- Closes a mecanum wheel from the car's side and traps its rollers. This one is for wheels whose rollers slant like a right-hand thread.
- Measure from the wheel's middle plane toward the car, and from the axle.
- Nine 2 x 32 mm steel pins stand ready in the outer half, 40° apart, at 45°, with their middles at 24.2 mm radius. Their rollers are 26.4 mm long and 8.4 mm thick at the ends. All nine free ends must enter together.
- The outer half has three bosses of 4.2 mm at 10.3 mm radius, which reach 1.2 mm past the middle plane. They take 2 x 8 mm tapping screws with 3.8 mm heads.
- A drive coupling, 8.6 mm round, passes through the centre and needs steadying.
- Motor screw heads lie at 17.3 mm, 22.3 mm from the axle. The wheel can rock 0.75 mm there and float 0.5 mm.
- One roller carries up to 7.6 N. The outside radius must stay under 30 mm.
- 6,000 a year, from a two-part mould that opens straight.

Nine pins have to find their seats at once, so the pockets here are loose: 0.1 mm a side, behind funnels that open toward the middle plane. That direction also lets a two-part mould form them, in ABS.

The lobes end 15.1 mm from the middle plane. This leaves 2.2 mm to the motor screws' heads, and still about 0.9 mm when the wheel rocks and floats at once.

Three wells take the outer half's bosses, 1.2 mm deep and about 0.1 mm clear a side, so the halves line up before any screw bites. The screw heads sink to a seat at 3.5 mm. That leaves 5.7 mm of each screw in the boss.

Round the axle stands a guide 6 mm long, with an 8.8 mm bore and a wall of about 1.5 mm. It steadies the coupling near the motor. The recess around it keeps the walls thin.

CAD program (build123d, mm):

```python
"""Inner hub A."""

from functools import cache
from build123d import *

WHEEL_R = 30
ROLLERS, ROLLER_SLANT = 9, 45
ROLLER_R = 5.8
ROLLER_END_R = 4.2
ROLLER_CIRCLE = WHEEL_R - ROLLER_R
CORE_L = 26.4
PIN_D = 2
PIN_L = 32
PIN_LEAD_IN = 0.25
MOULD_PLAY, END_PLAY = 0.1, 0.3  # a side in moulded fits; at each end of a roller and of its pin
LOBE_FACE = CORE_L / 2 + END_PLAY
HUB_PARTING, HUB_WALL, HUB_WEB = 7, 1.7, 12.4
LOBE = [(12.5, 0, 0), (14.8, 0.3, 0.15), (16.8, 0.75, 0.55), (21.5, 1, 1), (27.5, 0.88, 0.9), (33, 0.45, 0.3), (40, 0.16, 0), (47, 0.03, 0)]  # angle, share of the tooth, share of the bulge
HUB_RINGS = [  # radius between and on the lobes, height between and on the lobes; the lobes stay 0.8 off the floor
    (24.1, 29.2, HUB_PARTING, HUB_PARTING), (23.9, 29, 9.5, 9.5), (23.6, 28.6, 11.7, 11.9), (23, 27.5, 12.9, 13.8),
    (22, 25.4, 13.5, 15), (20.8, 22.6, 14, 15.1), (19.6, 20.2, 14.4, 14.6), (18.3, 18.3, 14.6, 14.6),
    (17.1, 17.1, 14.3, 14.3), (15.7, 15.7, 13.4, 13.4), (14.2, 14.2, HUB_WEB, HUB_WEB)]
DRUM_R, DRUM_BORE_R, GUIDE_R, GUIDE_TOP = 16.4, 14.9, 5.9, 11
DRUM_TOP = HUB_WEB - HUB_WALL
HUB_FILLET, BOSS_FILLET = 0.8, 0.4  # half a wall where walls meet, a quarter at the screw bosses' roots
HUB_HOLLOW = [(0, HUB_PARTING - 1), (22.2, HUB_PARTING - 1), (21.6, 11.3), (19.5, 12.6), (DRUM_R + 0.03, 12.2, HUB_FILLET), (DRUM_R, DRUM_TOP), (0, DRUM_TOP)]
CAP_R = 14.4
CAP_SEAT = 6.5
HUB_FLOOR = CAP_SEAT - 1.5
HUB_SCREWS, HUB_SCREW_R, HUB_DOWEL, HUB_SCREW_SEAT = 3, 10.3, 1.2, 3.5
COUPLING_D = 8.6
UP = (Align.CENTER, Align.CENTER, Align.MIN)


def turned(*profile):
    """A solid of revolution about z through (radius, z) corners. A third number rounds its corner."""
    with BuildPart() as solid:
        with BuildSketch(Plane.XZ) as section:
            Polygon(*[corner[:2] for corner in profile], align=None)
            for radius, z, rounding in (corner for corner in profile if len(corner) == 3):
                fillet(section.vertices().sort_by_distance((radius, z, 0))[0], rounding)
        revolve(axis=Axis.Z)
    return solid.part


def roller_place(hand, k=0):
    """Roller k lies along this place's z; hand 1 slants like a right-hand thread."""
    return Rot(0, 0, k * 360 / ROLLERS) * Pos(ROLLER_CIRCLE, 0, 0) * Rot(-hand * ROLLER_SLANT, 0, 0)


@cache
def hub_skin():
    """The face of a hub half with its nine lobes, solid down to the parting plane."""
    rings = []
    for valley, tip, low, high in HUB_RINGS:
        points = [Vector(valley + (tip - valley) * tooth, 0, low + (high - low) * bulge).rotate(Axis.Z, angle + k * 360 / ROLLERS)
                  for k in range(ROLLERS) for angle, tooth, bulge in LOBE]
        rings.append(Wire([Edge.make_spline(points, periodic=True, parameters=list(range(len(points) + 1)))]))
    return Solid.make_loft(rings)


def roller_room():
    """Room for one roller's end, open toward the wheel's middle."""
    with BuildPart() as room:
        for along, radius in ((0, ROLLER_R + 1.2), (LOBE_FACE, ROLLER_END_R + 0.6)):
            with BuildSketch(Plane.XY.offset(along)):
                with BuildLine():
                    ThreePointArc((-radius, 0), (0, -radius), (radius, 0))
                    Polyline((radius, 0), (radius, 9), (-radius, 9), (-radius, 0))
                make_face()
        loft(ruled=True)
    return room.part


def pin_pocket(play):
    """Takes a pin's end from the wheel's middle, through a funnel into a seat with this play a side.
    The outer hub's seats pinch the pins, which stand in them at their slant until the inner hub shuts them in."""
    seat, mouth, floor, end = PIN_D / 2 + play, PIN_D / 2 + PIN_LEAD_IN, PIN_D / 2 + max(play, 0), PIN_L / 2 + END_PLAY
    tip, ramp, flare = PIN_D / 2 - MOULD_PLAY, 4.4, 0.5  # the wall that runs along the mould's pull
    reach = tip + ramp + flare
    funnel = [(0.5, -floor), (seat, -0.5), (seat, 0.3), (mouth, 1.2), (mouth, reach + 1)]
    with BuildPart() as pocket:
        with BuildSketch(Plane.YZ):
            Polygon((reach, LOBE_FACE - 2), (reach, end - ramp), (tip, end), (-PIN_D, end), (-PIN_D, LOBE_FACE - 2), align=None)
        extrude(amount=mouth + 0.1, both=True)
        chamfer(pocket.edges().filter_by(Axis((0, 0, 0), (0, ramp + flare, -ramp))), 0.75)  # keeps the lobe's wall
        with BuildSketch():
            Polygon(*funnel, *[(-x, y) for x, y in funnel[::-1]], align=None)
        extrude(amount=end + 1, mode=Mode.INTERSECT)
    return pocket.part


@cache
def hub_hollows(pin_play):
    """All that the mould's core takes out of the skin."""
    room, pocket = roller_room(), pin_pocket(pin_play)
    with BuildPart() as hollows:
        add(turned(*HUB_HOLLOW))
        with Locations(*[roller_place(1, k) for k in range(ROLLERS)]):
            add(room)
            add(pocket)
        with BuildSketch(Plane.XY.offset(HUB_PARTING - 1)) as coring, PolarLocations(21.7, ROLLERS, 33.5):
            SlotOverall(5.6, 3)  # cores out the lobes
        extrude(coring.sketch, amount=5.1, taper=3)
    return hollows.part


def hub_drum():
    """The drum under the rollers, and the floor of the recess in the hub's face."""
    return turned((0, HUB_FLOOR), (DRUM_BORE_R - 0.1, HUB_FLOOR, HUB_FILLET), (DRUM_BORE_R, 0), (DRUM_R - 0.2, 0), (DRUM_R, DRUM_TOP), (13, 11.5), (0, 11.5))


def hub_boss(root, tip, height, rounding):
    """It stands behind the hub's floor on a rounded root."""
    foot = root + 1.2 * rounding
    return turned((0, HUB_FLOOR - height), (tip, HUB_FLOOR - height), (root, HUB_FLOOR, rounding), (foot, HUB_FLOOR), (foot, CAP_SEAT), (0, CAP_SEAT))


def hub_recess(*middle):
    """The recess in a hub's face, from the (radius, z) corners of its middle outward."""
    return turned(*middle, (CAP_R + 0.1, CAP_SEAT, HUB_FILLET), (CAP_R + 0.25, 16), (0, 16))


@cache
def inner_hub_frame():
    """Drum, floor and screw wells behind the inner face."""
    with BuildPart() as frame:
        add(hub_drum())
        with PolarLocations(HUB_SCREW_R, HUB_SCREWS):
            add(hub_boss(3.3, 3.2, HUB_FLOOR, BOSS_FILLET))
            Cone(2.26, 2.2, HUB_DOWEL, align=UP, mode=Mode.SUBTRACT)
    return frame.part


def inner_hub_openings():
    """The recess round the coupling's guide, the guide's bore and the screws' wells, which the mould's cavity forms."""
    bore = COUPLING_D / 2 + MOULD_PLAY
    with BuildPart() as openings:
        add(hub_recess((0, HUB_FLOOR), (bore, HUB_FLOOR), (bore + 0.1, GUIDE_TOP - 0.4), (bore + 0.5, GUIDE_TOP), (GUIDE_R, GUIDE_TOP), (GUIDE_R + 0.1, CAP_SEAT, HUB_FILLET)))
        with PolarLocations(HUB_SCREW_R, HUB_SCREWS):
            add(turned((0, HUB_DOWEL), (1.1, HUB_DOWEL), (1.1, HUB_SCREW_SEAT), (2.05, HUB_SCREW_SEAT), (2.15, CAP_SEAT + 1), (0, CAP_SEAT + 1)))
    return openings.part


def hub_half(pin_play, frame, openings):
    skin, hollows = hub_skin(), hub_hollows(pin_play)
    with BuildPart() as hub:
        add(skin)
        add(hollows, mode=Mode.SUBTRACT)
        add(frame)
        add(openings, mode=Mode.SUBTRACT)
    return hub.part


@cache
def make_inner_hub_a():
    return hub_half(MOULD_PLAY, inner_hub_frame(), inner_hub_openings())


result = make_inner_hub_a()
```
